- Soft-mounted top plate of a drone's camera gimbal: the pan motor hangs from it.
- Datum: the pan axis, mm.
- Rubber balls above, four, at (±40, ±22). Their necks button through 8 mm holes in a plate 2 thick, with an 11 mm shoulder on top.
- Motor below: 42 diameter, four M3 threads on a 29 circle at 45°. The cable for the rest of the gimbal runs through the motor's hollow shaft and up the centre through an 8 mm bush; the motor's own cable enters at its side.
- Two safety pins, 6 diameter, hang through at (±40, 0), with 15 mm heads below. They must not touch in normal flight, when the plate can move 2 sideways, and must catch it if a ball tears.
- An 8 mm stop post for the pan axis hangs at (0, 26.5) on an M3 bolt.
- Load: 21 N downward at full thrust.
- 30 a year, used outdoors.

The balls fix the thickness: their necks are made for a 2 mm plate. That leaves the question whether 2 mm is strong enough in phenolic laminate. Two balls on one side carry 10.5 N, 30 mm from the motor's screws. Across that line the plate is 63 mm wide less two holes, so the stress is 10.5 x 30 / 37.5 = 8 MPa, which is low.

I rout it from sheet. The outline is a disc of 66 mm around the motor with a rounded bar at each end, 98 mm overall. That keeps 5 mm of material outside every ball hole and leaves out the corners that carry nothing. The inner corners have 3 mm radii.

The safety pins get 11 mm holes. In 10 mm holes the plate would touch them after 2 mm, which is just as far as it moves in normal flight, with nothing left for tolerances. 11 mm gives 2.5 mm all round, and still leaves 3.5 mm of material at the plate's ends. Their 15 mm heads can't pull through, even with the plate pushed fully to one side. The stop post has a 3.2 mm hole, about 5 mm from the edge.

CAD program (build123d, mm):

```python
"""Gimbal plate."""

import math
from build123d import *

def sin(angle):
    return math.sin(math.radians(angle))


def cos(angle):
    return math.cos(math.radians(angle))


def four(x, y):
    return [(x, y), (-x, y), (-x, -y), (x, -y)]


def circle_of(diameter, count, start=0):
    return [(diameter / 2 * cos(start + 360 * k / count), diameter / 2 * sin(start + 360 * k / count)) for k in range(count)]


M3_CLEAR = 3.2
PLATE = 2
PLATE_CORNER = 3
SPACER_D = 8
DAMPERS = four(40, 22)
DAMPER_EDGE = 9
DAMPER_NECK = 8
DROP_PINS = [(side * DAMPERS[0][0], 0) for side in (1, -1)]
DROP_HOLE = 11  # 2.5 all round the 6 mm pins; the plate moves 2 in flight
STATOR_HOLES = circle_of(29, 4, 45)
LEAD_HOLE = 8
STOP_D = 4
PAN_LIMIT = 167
PAN_STOP_R = (SPACER_D + STOP_D) / 4 / cos(PAN_LIMIT / 2)

x, y = DAMPERS[0]
with BuildPart() as plate:
    with BuildSketch() as outline:
        Rectangle(2 * x, 2 * y)
        Circle(y + DAMPER_EDGE + PLATE)
        with Locations(DROP_PINS):
            SlotCenterToCenter(2 * y, 2 * DAMPER_EDGE, rotation=90)
        fillet(outline.vertices().filter_by(lambda v: abs(abs(v.Y) - y) < 0.01 and abs(v.X) < x), PLATE_CORNER)
    extrude(amount=PLATE)
    for places, diameter in ((STATOR_HOLES + [(0, PAN_STOP_R)], M3_CLEAR), ([(0, 0)], LEAD_HOLE), (DAMPERS, DAMPER_NECK), (DROP_PINS, DROP_HOLE)):
        with Locations(places):
            Hole(diameter / 2)

result = plate.part
```
